- Job: keeps the slack upper run of a crawler's rubber track from sagging onto the track frame.
- Datum: on the centreline of the frame's flat steel top, midway between sprocket and idler. The top is 170 mm wide. A slot in that top begins 106 mm ahead of the datum.
- The taut track's inner face passes 73 mm above the top.
- Two rows of guide horns hang 24 mm down from the track, 25 mm apart at their roots. Between them lie steel bars, 23 mm long, every 72 mm.
- Load: about 50 N of track, plus bouncing. The track slides at up to 0.85 m/s.
- Mud and grit get everywhere.
- 200 a year.

The load is tiny, so wear and simplicity decide. I bend a bridge from 20 × 10 mm S355 flat bar, which can be welded to the frame by its two feet.

Its top stands 70 mm above the frame, 3 mm below the taut track, so only a sagging track touches it. At 20 mm wide it leaves 2.5 mm to the horns on either side. The flat is 110 mm long. The track's bars come every 72 mm, so at least one always lies on the flat and the track can't drop between bars. The bends, 30 mm in radius at mid-thickness, lead each bar on and off without a corner to catch.

The legs are 170 mm apart between centres. That leaves 16 mm of frame between the front leg and the slot.

CAD program (FreeCAD, mm):

```python
"""Skid. Carries the upper run between the guide horns."""

import FreeCAD as App
import Part
from FreeCAD import Vector

CORD_R = 137.5
LAND_H = -12.5  # the inner face, on which the wheels run
WHEEL_R = CORD_R + LAND_H
FRAME_TOP = 52
SKID_W = 20
SKID_T = 10
SKID_L = 170
SKID_BEND = 30
SKID_H = WHEEL_R - 3 - FRAME_TOP

top = SKID_H - SKID_T / 2


def arch(offset):
    """Block with rounded top ends, offset from the skid's centre line."""
    length = SKID_L + 2 * offset
    height = top + offset
    block = Part.makeBox(SKID_W, length, height, Vector(-SKID_W / 2, -length / 2, 0))
    edges = [e for e in block.Edges
             if abs(e.CenterOfMass.x) < 1e-6 and abs(e.CenterOfMass.z - height) < 1e-6]
    return block.makeFillet(SKID_BEND + offset, edges)


skid = arch(SKID_T / 2).cut(arch(-SKID_T / 2)).removeSplitter()

result = skid
Part.show(result)
```
